When the thumb presses, a ring pushes down on this part, which carries a stripping bar below a pipette's head. Heights count from the head's lower edge, on the stem's axis. The ring meets it at 74 and has a 13.7 mm hole to be centred in. It moves 10 mm down along an 11 mm stem, through an 18.7 mm opening whose two keys, 3.4 mm wide, stop it turning.

A return spring 13.2 mm across stands inside on a fork 12.6 mm wide, whose top is at 47.5. The stripping bar snaps on at ±37.2 mm, its seat at -8.3, through floor openings 2.5 x 4.4 mm. Two bosses stop the part at 52 when it is up, and another bar reaches 37.9 below it when it is down. The last tips resist with 14 N, and all bending is lost from the stroke: 1.5 mm is left for bending and play. Yearly need: 10,000.

Stiffness decides the material. The bosses above and the bar below leave about 4 mm for the height of the cross-beam, so I can't make it deeper. It is 3.8 mm high and 4 mm wide. With 7 N at each end, 25 mm from its root, it bends 0.22 mm in 30% glass-filled PBT at 9,000 MPa. Unfilled plastic at 2,300 MPa would give 0.9 mm in the beam alone. For the whole yoke I expect about 0.7 mm, to be tested. Stress at the beam's root is 7 x 25 / 9.6 = 18 MPa. Left sharp, the corner on top of the beam there, 12 mm from the axis, would crowd that stress, so it is rounded to R0.4. That is about a tenth of the beam's height, and keeps the peak to about twice 18, or 36 MPa. The top of the brace above it has the same radius, where it meets the sleeve.

The sleeve, 18.2 mm across, houses the spring, and its flutes take the keys. A 13.4 mm spigot on top centres the ring. Below the sleeve a wide slot straddles the fork. The legs are 2 x 4 mm and end in barbs for the stripping bar. The mould splits through the legs, with one slide for the bore.

The model, in CadQuery:

```python
"""Ejector yoke. Glass-filled for stiffness: what its beam gives is lost to the last pair of tips."""

import math
import cadquery as cq

HEAD_WALL = 1.5
ROOT_R = 0.4
SLEEVE_R, SLEEVE_BORE_R, SLEEVE_Z, FLUTE_W, FLUTE_DEPTH, SIDE_FLUTE = 9.1, 7, (58, 74), 4, 0.8, (7.3, 3.4)
BAR_DECK = -8.3
STEM_D = 11
FORK_W = 12.6
SPIGOT_D = 13.4
LEG_X, LEG_T, BEAM_Z = (36.2, 38.2), 4, (48.2, 52)
DRAFT = math.tan(math.radians(0.6))

(inner, outer), (low, top) = LEG_X, SLEEVE_Z

sleeve = (
    cq.Workplane("XY", origin=(0, 0, low))
    .circle(SLEEVE_R)
    .extrude(top - low)
    .rarray(1, 2 * (SLEEVE_R - FLUTE_DEPTH) + FLUTE_W, 1, 2)
    .rect(FLUTE_W, FLUTE_W)
    .cutBlind(top - low)
    .rarray(2 * SIDE_FLUTE[0] + FLUTE_W, 2 * SIDE_FLUTE[1] + FLUTE_W, 2, 2)
    .rect(FLUTE_W, FLUTE_W)
    .cutBlind(top - low)
)
collar = cq.Workplane("XY", origin=(0, 0, BEAM_Z[0])).circle(SLEEVE_R + 0.1).extrude(low - BEAM_Z[0])
spigot = cq.Workplane("XY", origin=(0, 0, top)).circle(SPIGOT_D / 2).extrude(HEAD_WALL)

# beam and legs with their barbs
leg = (
    cq.Workplane("XZ")
    .polyline([
        (6, BEAM_Z[0]), (inner, BEAM_Z[0]), (inner, BAR_DECK - 3.5), (inner + 1, BAR_DECK - 3.5),
        (outer - 0.1, BAR_DECK - 1.9), (outer - 0.1, BAR_DECK - 1.55),
        (outer - 0.6, BAR_DECK - 1.55), (outer - 0.6, BAR_DECK), (outer, BAR_DECK),
        (outer, BEAM_Z[1] - 1), (outer - 1, BEAM_Z[1]),
        (12, BEAM_Z[1]), (10.5, low - 0.5), (6, low - 0.5),
    ])
    .close()
    .extrude(LEG_T / 2, both=True)
)

yoke = sleeve.union(collar).union(spigot).union(leg).union(leg.mirror("YZ"))
yoke = (
    yoke.edges()
    .filter(lambda e: e.geomType() == "CIRCLE" and BEAM_Z[1] < e.Center().z < low - ROOT_R)
    .fillet(ROOT_R)  # the tops of the braces, where they meet the sleeve
    .edges()
    .filter(lambda e: math.dist((abs(e.Center().x), e.Center().z), (12, BEAM_Z[1])) < 0.1)
    .fillet(ROOT_R)  # the beam's roots, at the feet of the braces
)

# drafted bore, stem hole and fork slot
root = BEAM_Z[0] - 1
bore_r, bore_length = SLEEVE_BORE_R - 0.15, top - HEAD_WALL - root
bore = cq.Workplane(
    obj=cq.Solid.makeCone(bore_r + bore_length * DRAFT, bore_r, bore_length, cq.Vector(0, 0, root), cq.Vector(0, 0, 1))
)
stem = cq.Workplane("XY", origin=(0, 0, low)).circle((STEM_D + 0.3) / 2).extrude(top + HEAD_WALL - low)
grow = (low - root) * DRAFT
fork = (
    cq.Workplane("XY", origin=(0, 0, root))
    .rect(FORK_W + 0.5 + 2 * grow, 24 + 2 * grow)
    .workplane(offset=low - root)
    .rect(FORK_W + 0.5, 24)
    .loft(ruled=True)
)

result = yoke.cut(bore).cut(stem).cut(fork)
```
